- The part lets seawater into the suction of a jet pump and keeps out whatever would block the nozzles downstream.
- Flow: 700 m³/h. The narrowest passage downstream is a round bore of 18 mm.
- It stands on an aluminium box, 250 mm long and 230 mm wide, over a port of 186 mm. That box's top is the datum.
- A collar 12 mm thick is welded round its foot.
- A flat slotted screen, 6 mm thick and 200 mm square, closes its top and adds some inlet area.
- Room: buoyancy blocks hang 615 mm above the datum. The vehicle's frame is close on the inboard side; fore and aft are open.
- Water near the seabed carries sand, shell and weed.
- Make 2 each year.

Inlet area is the first question, because fast water drags debris against the openings. The riser is a 200 × 200 × 6 mm box section in 6061-T6, sawn to 530 mm. With its screen it stays 79 mm below the buoyancy.

Round holes of 16 mm are drilled through the two faces that look fore and aft, where the water is open. Each face has 160 of them, 8 across and 20 up. Together the 320 holes open 0.064 m², so 700 m³/h enters at about 3 m/s even if the top screen is covered.

Long slots 12 mm wide would stop round lumps that could plug an 18 mm bore, but not flat ones: a shell 10 mm thick and 40 mm wide slips through edge on and can cover a nozzle. A round hole of 16 mm stops that shell whichever way it turns, and a round lump that passes it also passes the nozzle. A thin stick can still pass lengthwise.

The top screen's slots, 170 × 14 mm, pass the same shell. The screen's designer is asked for 16 mm holes in their place, 8 by 8 at 22 mm pitch. Until the screen has them, flat shell can still come in from the top and cover a nozzle.

The holes are at 22 mm pitch, which leaves 6 mm of metal between them. The lowest start 67 mm up, clear of the collar and its weld.

The part in CadQuery (millimetres):

```python
"""Intake riser."""

import cadquery as cq

RISER_W, RISER_H, RISER_WALL, RISER_R = 200, 200, 6, 9
RISER_L = 530
RISER_HOLE, RISER_HOLES = 16, [(22 * k - 77, 22 * n + 75) for k in range(8) for n in range(20)]  # fore and aft; round, because flat shell passes a slot edge on

inside = (
    cq.Workplane("XY")
    .rect(RISER_W - 2 * RISER_WALL, RISER_H - 2 * RISER_WALL)
    .extrude(RISER_L)
    .edges("|Z")
    .fillet(RISER_R - RISER_WALL)
)

holes = (
    cq.Workplane("YZ")
    .pushPoints(RISER_HOLES)
    .circle(RISER_HOLE / 2)
    .extrude(RISER_W, both=True)
)

result = (
    cq.Workplane("XY")
    .rect(RISER_W, RISER_H)
    .extrude(RISER_L)
    .edges("|Z")
    .fillet(RISER_R)
    .cut(inside)
    .cut(holes)
)
```
